- Turn a crank's rotation into a straight lift for two platforms.
- Datum: x from the midline between the platforms, to the right as seen from the front, height from the floor, y forward from the face of a rail block. All positions are at the bottom of the stroke.
- Rail block: runs vertically, centred on x 30, height 16.5; M3 threads 3 mm deep at x ±7.5 and height ±5 from its centre.
- Crank: axis at x -11, height 36, throw 21 mm. Its roller, 10 mm in diameter and 7 mm wide, is centred 10 mm forward. Behind it the crank's arm sweeps a radius of 28 mm, up to 5.5 mm forward.
- Platforms: undersides at height 69, centred on x ±57, each held by two M3 screws from above at ±9 mm in x, 11 mm forward.
- A carriage may stand over either platform, its underside at height 74.5. Only an opening 80 mm wide, centred on the platform, lets anything through.
- Lift: 42 mm, 14 N in all, possibly all on one platform, centred 53.5 mm forward.
- 200 a year.

The crank's roller swings up to 21 mm to either side while the load moves 42 mm up, so the part is a plate with a level slot. The slot is 10.1 mm high for the 10 mm roller and 53.1 mm long, which leaves 0.55 mm at each end of the swing.

Milled from 6061, the plate is 8 mm thick. Two arms 30 mm wide rise to the platforms and pass through the carriage's opening. Between them the plate ends at height 31. Raised by 42 mm, that edge stands at 73, still 1.5 mm under the carriage.

A thicker pad beside the slot meets the rail block. Four counterbored screws hold it there. M3 threads in the arms' top ends take the platforms.

The thinnest strip, under the slot, is 8 mm high. If it alone took 14 N at 87 mm from the rail, 1,218 N mm, the stress would be about 14 MPa. The load also sits 42.5 mm forward of the plate's middle, and these 595 N mm would twist the strip with about 6 MPa of shear. Together that equals a pull of about 17 MPa.

CAD program (CadQuery, mm):

```python
"""Yoke, at the bottom of its stroke. The floor is at z 19, the rail block's face at y -18, and forward is -y."""

import cadquery as cq

PITCH = {3: 0.5, 4: 0.7, 5: 0.8, 6: 1, 10: 1.5}
CLEARANCE = {3: 3.4, 4: 4.5, 6: 6.6}

NEST_X = 57
RAIL_H = 10
SHORT_BLOCK = (29, 10)
BED = 19
BRACKET_T = 8
THROW = 21
CRANK_X = -11
CRANK_Z = 55
LIFT_RAIL_X = 30
PLATFORM_Z = 88
LIFT_BLOCK_Z = 35.5
YOKE_Y, YOKE_WAIST = -29, 50
YOKE_T = 8
YOKE_FRONT = YOKE_Y - YOKE_T / 2

# Plate with an open-topped waist and a slot for the crank
opening = (
    cq.Workplane("XZ", origin=(0, YOKE_Y, YOKE_WAIST + 30))
    .rect(2 * NEST_X - 30, 60)
    .extrude(YOKE_T, both=True)
    .edges("|Y")
    .fillet(7)
)
slot = (
    cq.Workplane("XZ", origin=(CRANK_X, YOKE_Y, CRANK_Z - THROW))
    .slot2D(2 * THROW + 1 + 10.1, 10.1)
    .extrude(YOKE_T, both=True)
)
yoke = (
    cq.Workplane("XY", origin=(0, YOKE_Y, BED + 2))
    .box(2 * NEST_X + 30, YOKE_T, PLATFORM_Z - BED - 2, centered=(True, True, False))
    .cut(opening)
    .cut(slot)
)

# Pad that reaches back to the lift block
pad = cq.Workplane("XY", origin=(LIFT_RAIL_X, YOKE_Y, BED + 2)).box(
    23, -BRACKET_T - RAIL_H - YOKE_Y, YOKE_WAIST - BED - 2, centered=(True, False, False)
)
yoke = yoke.union(pad)

# Counterbored screws into the lift block, with a grip of 9.5
yoke = (
    yoke.copyWorkplane(cq.Workplane("XZ", origin=(LIFT_RAIL_X, YOKE_FRONT, LIFT_BLOCK_Z)))
    .rarray(15, SHORT_BLOCK[1], 2, 2)
    .cboreHole(CLEARANCE[3], 6.5, -YOKE_FRONT - (BRACKET_T + RAIL_H + 9.5))
)

# Threads for the platform screws, with the tap drill's run-out
yoke = (
    yoke.copyWorkplane(cq.Workplane("XY", origin=(0, YOKE_Y, PLATFORM_Z)))
    .pushPoints([(s * NEST_X + t * 9, 0) for s in (-1, 1) for t in (-1, 1)])
    .cboreHole(3 - PITCH[3], 3, 9, depth=9 + 2 * PITCH[3])
)

result = yoke
```
